- Datum: middle of the jaw's guide, on the plane between the two jaws; X travel, Z up, mm. The jaw slides 10 and carries one finger.
- Roller rows at Z ±5: 2.5 mm rollers at Y −11 (housing wall at −11.5), 3 mm rollers at Y 0.
- The opposite jaw fills Y 0.5 to 10.5, Z −10.2 to 9, and passes alongside.
- Drive hook, 4.99 thick, slanted 45°, reaches to Y −6.98. Its middle moves from (X −5, Z 6) to (5, −4), with an 8 mm rod above it. It is 6 high and ends 4.75 past its middle in X; the head between hook and rod reaches to Y −4.1.
- Finger: inner face at X 7, or from outside. M5 and short 8 mm sleeve at Y 0, Z −18.3; 4 mm pins at (Y 6.3, Z −22.7) and (−6.3, −13.9).
- Cage plates, 10.2 × 18 × 1, at both ends, M3 at Y −5.75; they mustn't turn.
- Load: 225 N along X at Z −89.8, 250 N along Z at X 12, plus 3.5 and 9 N m about X and Z.
- Housing ends at Z −9.8; greased.
- 3,000 a year, two per gripper, alike.

Rollers and a sliding hook need a hard skin, while the finger post must stay tough. 16MnCr5 gives both: the jaw is milled from bar, the slide and the post's root are carburised, and the working faces are ground.

The slide is 52.5 mm long to spread the tipping moment. The post is 10 × 20 mm and passes 1.6 mm under the opposite jaw, so it joins its own slide over 9.5 mm only. Bending there is 225 × 79.6 / 158 = 113 MPa about Y and (3,500 + 250 × 5.25) / 150 = 32 MPa about X, so 145 MPa at the corner, and the 9 N m about Z twists it besides. Fillets of R1 and R2 cross at that corner, where the local peak is estimated at 800 MPa and has to be tested.

The hook's slot is 5 mm wide. Cut right through, it would enter the post's root, so it ends in a round run-out for the grinding pin. The run-out's flat bottom leaves a 1.7 mm web, thick enough not to harden right through.

A 1 mm lip under each end plate stops it turning.

The model, in FreeCAD:

```python
"""Jaw. The front jaw, from the middle of its guide, on the plane between the two jaws; the rear one is the same piece turned round."""

import math
import FreeCAD as App
import Part
from FreeCAD import Vector

LENGTH = 64
HOUSING_H = 28.5
POST_OUT = 16  # the finger posts stand this far out of the housing
JOINT_Z = POST_OUT + HOUSING_H
EDGE = 0.3  # chamfer of the post's tip and of the slide's outer edges
STROKE = 10  # of each jaw, and of the piston
M3, M5 = 3, 5
TAP_DRILL = {M3: 2.5}
SINK = 0.1  # a thread's mouth is countersunk this far past its major diameter
DRILL_POINT = 118
SLEEVE_D = 8
CHANNEL_W = 23
CHANNEL_DEEP = 19.2
GUIDE_Z = -18.7  # the middle between the two rows, from the housing's top face
ROW = 5
OUTER_D = 2.5
INNER_D = 3
GAP = 1  # between jaw and wall, and between the jaws
RELIEF_ANGLE, RELIEF_PAST = 60, 0.2  # a raceway's root is relieved by a sharper vee
RELIEF_SLOPE = math.tan(math.radians(RELIEF_ANGLE / 2))
RACE_LEAD_D = 3.2  # countersink at the ends of the outer raceways, where the rollers are fed in
OUTER_Y = (CHANNEL_W - GAP) / 2
JAW_RACES = [(y, row, d) for y, d in ((-OUTER_Y, OUTER_D), (0, INNER_D)) for row in (-ROW, ROW)]
SLIDE_L, SLIDE_TOP, SLIDE_BOTTOM = 52.5, 9, -10.2
SLIDE_IN, SLIDE_OUT = -GAP / 2, -(CHANNEL_W / 2 - GAP)
END_Y = -CHANNEL_W / 4  # of the end plates and their screws
JAW_X = STROKE / 2  # the slide's middle stands this far off the axis when open
OPENING = 24
POST_T, POST_W, POST_CHAMFER = 10, 20, 0.4
POST_X = OPENING / 2 + POST_T / 2 - JAW_X
POST_TIP = -(JOINT_Z + GUIDE_Z)
POST_TOP = SLIDE_BOTTOM - 1.6  # passes under the other jaw
POST_ROOT_R, POST_TOP_R = 1, 2  # the root's fillets under the slide and beside it, which cross where the jaw is loaded most
FINGER_Z = POST_TIP + 7.5  # M5 finger screw, with a sleeve seat on each face
FINGER_SEAT_DEEP, FINGER_SINK = 1.5, 0.2  # H7 seat of a short centring sleeve, 8 x 4
PIN_D, PIN_Y, PIN_Z = 4, 6.3, 4.4  # H7 holes for the finger's ISO 8734 pins
FINGER_PINS = [(PIN_Y, FINGER_Z - PIN_Z), (-PIN_Y, FINGER_Z + PIN_Z)]
END_THREAD = 7
END_DRILL = 8
PLATE_H = 18
PLATE_T = 1
LIP_TOP = -PLATE_H / 2  # each plate stands on a lip, which keeps it from turning
HEAD_H = 6
HOOK_SLOT_W, HOOK_SLOT_DEEP, HOOK_SLOPE = 5, 7, 45  # the slot in the jaw; its floor lies so far off the middle
SLOPE = math.radians(HOOK_SLOPE)
HEAD_Z = SLIDE_TOP - HEAD_H / 2  # above the guide's middle when open
RECESS_X, RECESS_Y, RECESS_FLOOR_R = 10, -4.5, 0.5  # room in the jaw for head and rod
RUN_OUT_D, RUN_OUT_Z = 5.6, -6.3  # the slot ends in a round run-out for the grinding pin, which also holds grease
RUN_OUT_BOTTOM, RUN_OUT_R = -8.5, 2.1  # its bottom is flat, so that the web over the post's root doesn't harden right through
TOL = 1e-3


def prism(points, way):
    """The closed polygon through the points, extruded along way."""
    return Part.Face(Part.makePolygon(points + points[:1])).extrude(way)


def point_length(d):
    return d / 2 / math.tan(math.radians(DRILL_POINT / 2))


def bored(steps, mouth, pointed=True):
    """A hole's room, down from z = 0: steps of (diameter, depth), a chamfered mouth and the drill's point."""
    down = Vector(0, 0, -1)
    first, last = steps[0][0], steps[-1][0]
    parts = [Part.makeCone(first / 2 + mouth, first / 2, mouth, Vector(0, 0, 0), down)]
    top = mouth
    for d, deep in steps:
        parts.append(Part.makeCylinder(d / 2, deep - top, Vector(0, 0, -top), down))
        top = deep
    if pointed:
        parts.append(Part.makeCone(last / 2, 0, point_length(last), Vector(0, 0, -top), down))
    return parts[0].multiFuse(parts[1:])


def holes(places, side, steps, mouth, pointed=True):
    """The room of that hole at each place, in the face that looks along X (side 1) or against it (side -1)."""
    room = bored(steps, mouth, pointed)
    turn = App.Rotation(90 - 90 * side, 90, 0)
    return [room.transformed(App.Placement(Vector(*place), turn).toMatrix()) for place in places]


def vee(d):
    """From a roller's centre to the root of its 90 degree raceway."""
    return d / math.sqrt(2)


def raceways(rows, half_length):
    """The raceways, with their root reliefs, of each row of rollers, and the lead-ins of the outer rows."""
    cuts = []
    for y, z, d in rows:
        root = vee(d) + RELIEF_PAST
        for a, b in ((vee(d), vee(d)), (root, root * RELIEF_SLOPE)):
            corners = [(y + a, z), (y, z + b), (y - a, z), (y, z - b)]
            cuts.append(prism([Vector(-LENGTH / 2, *corner) for corner in corners], Vector(LENGTH, 0, 0)))
        if d == OUTER_D:
            for way in (-1, 1):
                cuts.append(Part.makeCone(RACE_LEAD_D / 2, GAP / 2, (RACE_LEAD_D - GAP) / 2,
                                          Vector(way * half_length, y, z), Vector(-way, 0, 0)))
    return cuts


def on_slope(z):
    """The x in the jaw at height z of the hook's path."""
    return -JAW_X + (HEAD_Z - z) / math.tan(SLOPE)


end_x, above = on_slope(RUN_OUT_Z), SLIDE_TOP + 1
recess = prism([Vector(on_slope(above), 0, above), Vector(end_x, 0, RUN_OUT_Z),
                Vector(RECESS_X, 0, RUN_OUT_Z), Vector(RECESS_X, 0, above)], Vector(0, RECESS_Y, 0))
recess = recess.makeFillet(RECESS_FLOOR_R, [
    e for e in recess.Edges
    if abs(e.CenterOfMass.y - RECESS_Y) < TOL and abs(e.CenterOfMass.x - RECESS_X) < TOL])


def in_run_out(x, z):
    """A point of the run-out's outline, from its centre."""
    return Vector(end_x + x, 0, RUN_OUT_Z + z)


# the corners' arcs touch the flat bottom and the round from within
flat = RUN_OUT_BOTTOM - RUN_OUT_Z
corner_z = flat + RUN_OUT_R
corner_off = RUN_OUT_D / 2 - RUN_OUT_R
corner_x = math.sqrt(corner_off ** 2 - corner_z ** 2)
touch_x, touch_z = [c * RUN_OUT_D / 2 / corner_off for c in (corner_x, corner_z)]
middle = (math.atan2(corner_z, corner_x) - math.pi / 2) / 2
mid_x, mid_z = corner_x + RUN_OUT_R * math.cos(middle), corner_z + RUN_OUT_R * math.sin(middle)
outline = [
    Part.Arc(in_run_out(touch_x, touch_z), in_run_out(0, RUN_OUT_D / 2), in_run_out(-touch_x, touch_z)),
    Part.Arc(in_run_out(-touch_x, touch_z), in_run_out(-mid_x, mid_z), in_run_out(-corner_x, flat)),
    Part.LineSegment(in_run_out(-corner_x, flat), in_run_out(corner_x, flat)),
    Part.Arc(in_run_out(corner_x, flat), in_run_out(mid_x, mid_z), in_run_out(touch_x, touch_z)),
]
run_out = Part.Face(Part.Wire([c.toShape() for c in outline])).extrude(Vector(0, -HOOK_SLOT_DEEP, 0))
run_out = run_out.makeFillet(RECESS_FLOOR_R, [
    e for e in run_out.Edges if abs(e.CenterOfMass.y + HOOK_SLOT_DEEP) < TOL])

# slide, at first as wide as the channel
slide_l = SLIDE_L + 2 * PLATE_T
slide = Part.makeBox(slide_l, CHANNEL_W, SLIDE_TOP - SLIDE_BOTTOM, Vector(-slide_l / 2, -CHANNEL_W / 2, SLIDE_BOTTOM))

# finger post, which reaches across both slides
post = Part.makeBox(POST_T, POST_W, SLIDE_BOTTOM - POST_TIP, Vector(POST_X - POST_T / 2, -POST_W / 2, POST_TIP))
post = post.makeChamfer(POST_CHAMFER, [e for e in post.Edges if e.BoundBox.ZLength > 1])
post = post.makeChamfer(EDGE, [e for e in post.Edges if abs(e.CenterOfMass.z - POST_TIP) < TOL])
jaw = slide.fuse(post).removeSplitter()
jaw = jaw.makeFillet(POST_ROOT_R, [
    e for e in jaw.Edges
    if abs(e.CenterOfMass.z - SLIDE_BOTTOM) < TOL and abs(e.CenterOfMass.x - POST_X) < POST_T])

# room for the other slide and the outer cage, rebates for the end plates, and two raceways on each side
other = Part.makeBox(LENGTH, CHANNEL_W, HOUSING_H, Vector(-LENGTH / 2, SLIDE_IN, POST_TOP))
other = other.makeFillet(POST_TOP_R, [e for e in other.Edges if e.BoundBox.XLength > 1])
cage = prism([Vector(-LENGTH / 2, y, z) for y, z in (
    (SLIDE_OUT - 2 * GAP, -HOUSING_H / 2),
    (SLIDE_OUT, -HOUSING_H / 2),
    (SLIDE_OUT, SLIDE_BOTTOM - POST_ROOT_R),
    (SLIDE_OUT + EDGE, SLIDE_BOTTOM - POST_ROOT_R),
    (SLIDE_OUT + EDGE, SLIDE_BOTTOM),
    (SLIDE_OUT, SLIDE_BOTTOM + EDGE),
    (SLIDE_OUT, SLIDE_TOP - EDGE),
    (SLIDE_OUT + EDGE, SLIDE_TOP),
    (SLIDE_OUT + EDGE, HOUSING_H / 2),
    (SLIDE_OUT - 2 * GAP, HOUSING_H / 2),
)], Vector(LENGTH, 0, 0))
jaw = jaw.cut(other).cut(cage)
for side in (-1, 1):
    jaw = jaw.cut(Part.makeBox(PLATE_T, CHANNEL_W, CHANNEL_DEEP, Vector(
        side * (SLIDE_L + PLATE_T) / 2 - PLATE_T / 2, END_Y - CHANNEL_W / 2, LIP_TOP)))
for race in raceways(JAW_RACES, SLIDE_L / 2):
    jaw = jaw.cut(race)

# the slanted slot for the hook with its run-out, and the recess for head and rod
slot = Part.makeBox(HOOK_SLOT_W, HOOK_SLOT_DEEP, SLIDE_L / 2, Vector(-HOOK_SLOT_W / 2, -HOOK_SLOT_DEEP, 0))
slot = slot.makeFillet(RECESS_FLOOR_R, [
    e for e in slot.Edges
    if e.BoundBox.ZLength > 1 and abs(e.CenterOfMass.y + HOOK_SLOT_DEEP) < TOL])
slot = slot.transformed(App.Placement(
    Vector(end_x, 0, RUN_OUT_Z), App.Rotation(Vector(0, 1, 0), HOOK_SLOPE - 90)).toMatrix())
jaw = jaw.cut(slot).cut(run_out).cut(recess).removeSplitter()

# end plate threads and the finger's holes
for side in (1, -1):
    face = POST_X + side * POST_T / 2
    rooms = holes([(side * SLIDE_L / 2, END_Y, 0)], side, [(M3, END_THREAD), (TAP_DRILL[M3], END_DRILL)], SINK)
    rooms += holes([(face, 0, FINGER_Z)], side, [(SLEEVE_D, FINGER_SEAT_DEEP), (M5, POST_T)], FINGER_SINK, pointed=False)
    rooms += holes([(face, y, z) for y, z in FINGER_PINS], side, [(PIN_D, POST_T / 2)], FINGER_SINK, pointed=False)
    for room in rooms:
        jaw = jaw.cut(room)

result = jaw.removeSplitter()
Part.show(result)
```
